In a car's key lock, six flat tumblers stand in a turning core and hold a locking bar out until the right key has turned each by its code. This one has the 45 degree code, and its stop also has to drive the core: in the worst case one such tumbler passes the whole 1.5 N m. The core's room is 13 mm in diameter, with a window at 270 degrees that reaches a radius of 8.4 mm and gives a 2.4 mm wide stop 45 degrees of travel. The bar, 3 mm in diameter, lies at 90 degrees with its centre 7.9 mm from the axis, and must drop 1.2 mm. The key's blade fits a 6 x 2.4 mm opening; it goes in with its width along 0 degrees and turns the tumblers counter-clockwise, seen from the key's side. Tumblers repeat every 2 mm with a 0.5 mm spacer between. The locks use 600,000 of this code a year.

Brass C260 strip, 1.5 mm thick, fills the pitch that the spacer leaves. It slides well on stainless and zinc, and the whole outline with gate and keyhole is blanked in one stroke, then tumbled.

The 12.8 mm rim has the radius at which the bar's underside lies, 6.4 mm, so at rest it holds the bar out. The gate is cut 45 degrees clockwise from the bar and comes under it when the key has turned the disc by its code. It is a V with a rounded root, deep enough for the 1.2 mm drop. Its mouth reaches 14 degrees each way, so the bar finds it despite play in the key.

The lug is 2.4 mm wide and reaches a radius of 8.2 mm, just inside the window. At a radius of about 7 mm, 1.5 N m puts 210 N on it, or 60 MPa in shear over 2.4 x 1.5 mm. More than 2 mm of brass is left between gate and keyhole.

The part in FreeCAD (millimetres):

```python
"""Disc A."""

from math import cos, radians, sin

import FreeCAD as App
import Part
from FreeCAD import Vector

BARREL_D = 16.85
DISC_D = 12.8
DISC_T = 1.5
DISC_LUG_W = 2.4
DISC_TURN = 45
GATE_SLOPE = 50
CODES = {"A": DISC_TURN, "B": DISC_TURN / 2, "C": 0}
BAR_D = 3
BAR_DROP = 1.2
BAR_Y = (DISC_D + BAR_D) / 2
KEY_W = 6
KEY_T = 2.4

ORIGIN = Vector(0, 0, 0)
Z = Vector(0, 0, 1)


def polar(r, angle):
    return r * cos(radians(angle)), r * sin(radians(angle))


def upright_edges(shape):
    return [e for e in shape.Edges if abs(e.tangentAt(e.FirstParameter).z) > 0.99]


def gate():
    """The notch that takes the locking bar, at +y. Its mouth reaches 14 degrees each way, well short of a step of the code."""
    apex = BAR_Y - BAR_DROP - BAR_D / 2 / cos(radians(GATE_SLOPE)) - 0.05
    x, y = polar(5, GATE_SLOPE)
    outline = Part.makePolygon([
        Vector(0, apex, 0),
        Vector(x, apex + y, 0),
        Vector(-x, apex + y, 0),
        Vector(0, apex, 0),
    ])
    notch = Part.Face(outline).extrude(Vector(0, 0, DISC_T))
    bottom = min(upright_edges(notch), key=lambda e: e.CenterOfMass.y)
    return notch.makeFillet(BAR_D / 2 - 0.1, [bottom])


def make_disc(code):
    """At rest, its lug lies on the window's edge and its gate stands off the bar by the angle of its code."""
    lug = Part.makeBox(
        BARREL_D / 2 - 0.2, DISC_LUG_W, DISC_T, Vector(0, -DISC_LUG_W / 2, 0)
    )
    lug = lug.makeFillet(0.8, upright_edges(lug))
    key = Part.makeBox(KEY_W, KEY_T, DISC_T, Vector(-KEY_W / 2, -KEY_T / 2, 0))
    key = key.makeFillet(0.8, upright_edges(key))
    # The lug is joined at +x, over the seam of the cylinder, then both turn
    disc = Part.makeCylinder(DISC_D / 2, DISC_T).fuse(lug)
    disc = disc.rotated(ORIGIN, Z, -90 - DISC_TURN / 2)
    disc = disc.cut(gate().rotated(ORIGIN, Z, -CODES[code]))
    return disc.cut(key).removeSplitter()


result = make_disc("A")
Part.show(result)
```
